- Locks a sliding post in a slit tube on a child's balance bike. It is used at the saddle and at the handlebar, and a parent releases it with a 5 mm hexagon key.
- Tube: 25.4 mm outside, 22.4 mm inside, with a 6 mm wide slit at the rear, 25 mm deep.
- Post: 22.2 mm, passes through and must slide freely when released.
- Saddle: this part sits on the tube's end, and the saddle's plate comes down to rest on it.
- Handlebar: it rests on a shoulder 11.8 mm below the tube's end, and must not touch that end; tolerances add up to 1.4 mm.
- In both places it hides the tube's cut edge.
- Holding load: 440 N along the post.
- Outdoors, set many times; 120,000 a year.

Both places call for the same split ring, so one piece serves them. It is sawn from a 6061-T6 extrusion, whose section already has the ring and the two ears, and then bored, drilled, tapped and slit.

The bore is 25.5 mm. A lip at the top, 1.5 mm thick with a 23.2 mm hole, covers the tube's edge and clears the post. The height of 15 mm follows from the handlebar: 11.8 mm of tube, 1.7 mm of air and the lip.

An M6 screw crosses the 3 mm slit. At 4 N m it pulls about 3.9 kN, which ideally grips with 2π x 3.9 x 0.1 = 2.5 kN. That leaves plenty over 440 N for what the tube's own stiffness takes.

The band is only 2.25 mm thick, about 35 mm² with the lip, so it carries 110 MPa in tension. With bending I estimate 175, against 240. Twice the torque would be too much.

CAD program (CadQuery, mm):

```python
"""Clamp."""

import cadquery as cq

CLAMP_D, CLAMP_H = 30, 15
CLAMP_BORE, CLAMP_SLIT, LIP_BORE, LIP_H = 25.5, 3, 23.2, 1.5  # the lip lies over the tube's end, clear of the post when shut
CLAMP_SCREW_Y, CLAMP_SEAT_X, CLAMP_NUT_X, CLAMP_SPOT, CLAMP_HOLE = 18.5, 8, -13, 11, 6.6

lug = (
    cq.Workplane("XY", origin=(CLAMP_NUT_X, 0, 0))
    .box(CLAMP_SEAT_X + 0.5 - CLAMP_NUT_X, CLAMP_SCREW_Y + 6.5, CLAMP_H, centered=(False, False, True))
    .edges("|Z and >Y")
    .fillet(2)
)

part = (
    cq.Workplane("XY")
    .circle(CLAMP_D / 2)
    .extrude(CLAMP_H / 2, both=True)
    .union(lug)
    .edges("|Z")
    .edges(cq.selectors.BoxSelector((-CLAMP_D, 5, -1), (CLAMP_D, CLAMP_D / 2, 1)))
    .fillet(1.5)
)

part = part.cut(cq.Workplane("XY").circle(LIP_BORE / 2).extrude(CLAMP_H, both=True))
part = part.cut(
    cq.Workplane("XY", origin=(0, 0, CLAMP_H / 2 - LIP_H)).circle(CLAMP_BORE / 2).extrude(-CLAMP_H)
)
part = part.cut(cq.Workplane("XY").box(CLAMP_SLIT, CLAMP_D, CLAMP_D, centered=(True, False, True)))

for x, d in ((CLAMP_SEAT_X, CLAMP_SPOT), (0, CLAMP_HOLE), (CLAMP_NUT_X - 1, 6)):  # spot face, clearance hole, M6 thread
    part = part.cut(
        cq.Workplane("YZ", origin=(x, CLAMP_SCREW_Y, 0)).circle(d / 2).extrude(CLAMP_D)
    )

result = part
```
